The flight controller of a 51 g quadcopter carries a motion sensor, and the rotors shake the frame at about 283 Hz in a hover. Four of these parts hold the board off the frame.

Take the frame's boss as z = 0. A post rises from it, 4.6 mm tall and tapering from 2.7 mm in diameter to 2.6 at its top, with a root that flares to 3.3 mm over the lowest 1.6 mm. The board is 1.0 mm thick with 3.4 mm holes, and its underside belongs at z = 2.2. The mount of the board above stands on yours at z = 5.4. Its spigot, 0.8 mm long and tapering from 2.7 to 2.4 mm, has to be centred by yours.

The board weighs 4.2 g. In a 2 m fall each corner sees about 4 N sideways. The parts are fitted to the board by hand before it goes on the posts, and must stay there. We need 200,000 a year.

Silicone, compression moulded on a core pin: soft enough to be pulled through a 3.4 mm hole and to keep metal and plastic from touching the board.

The outline is a 4.5 mm cylinder, 5.4 mm tall, with a groove from z = 2.2 to 3.2 for the board. The groove's floor is 3.6 mm across, 0.2 over the hole, so the damper stays put while the board is handled. Each flange overlaps the hole's edge by 0.55 mm, and the outer edges are rounded by 0.5 mm.

The bore is 2.5 mm, 0.2 under the post at its foot and 0.1 at its top. That leaves a 0.55 mm wall, squeezed into the 0.38 mm between post and board, to take the sideways load. The bottom of the bore opens to 3.3 mm over 1.6 mm to sit over the post's root. The post ends 0.8 mm short of the damper's top, and the same bore there takes the spigot of the part above.

The dampers do not keep the hover's shake from the motion sensor. To hold 4 N within 0.38 mm, each corner needs at least 10.5 N/mm, and on four of those the 4.2 g board resonates at about 500 Hz or higher, so the 283 Hz comes through in full, or up to 1.5 times as strong. Isolation would need a resonance below 200 Hz, or 1.7 N/mm a corner, and 4 N would then push the board 2.4 mm. Softer rubber cannot mend that in this room, so the dampers stay stiff enough for the fall, and the shake is taken out of the sensor's signal instead. I ask this of the flight controller's designer: a notch filter for each of the four rotors, which follows the speed that its motor's controller reads from the back-EMF, from idle through the hover's 283 Hz to 517 Hz at the 31,000 rpm of full throttle. The filters must be in before the craft flies. Near full throttle the board may itself resonate, and no filter mends a signal that has run past the sensor's range, so the unfiltered signal must first be measured up to that speed with the craft held down.

CAD program (build123d, mm):

```python
"""Board damper."""

from functools import cache
from build123d import *

ON_BASE = (Align.CENTER, Align.CENTER, Align.MIN)
BOSS_TOP = 10.2
POST_D = 2.7
ROOT_D = 3.3
ROOT_H = 1.6
BOARD_Z = 12.4
BOARD_T = 1
BOARD_HOLE = 3.4
DAMPER_D, DAMPER_FLANGE = 4.5, BOARD_Z - BOSS_TOP
RUBBER_GRIP = 0.2  # on diameter: the groove's floor over the board's hole, and the bore under the post's foot
DAMPER_H = 2 * DAMPER_FLANGE + BOARD_T


def damper(hole):
    with BuildPart() as part:
        Cylinder(DAMPER_D / 2, DAMPER_H, align=ON_BASE)
        fillet(part.edges().filter_by(GeomType.CIRCLE), 0.5)
        with BuildSketch(Plane.XY.offset(DAMPER_FLANGE)):  # the groove that takes the board
            Circle(DAMPER_D)
            Circle((hole + RUBBER_GRIP) / 2, mode=Mode.SUBTRACT)
        extrude(amount=BOARD_T, mode=Mode.SUBTRACT)
    return part.part


@cache
def make_board_damper():
    with BuildPart() as part:
        add(damper(BOARD_HOLE))
        Cylinder((POST_D - RUBBER_GRIP) / 2, DAMPER_H, align=ON_BASE, mode=Mode.SUBTRACT)
        Cone(ROOT_D / 2, (POST_D - RUBBER_GRIP) / 2, ROOT_H, align=ON_BASE, mode=Mode.SUBTRACT)  # for the post's root
    return part.part


result = make_board_damper()
```
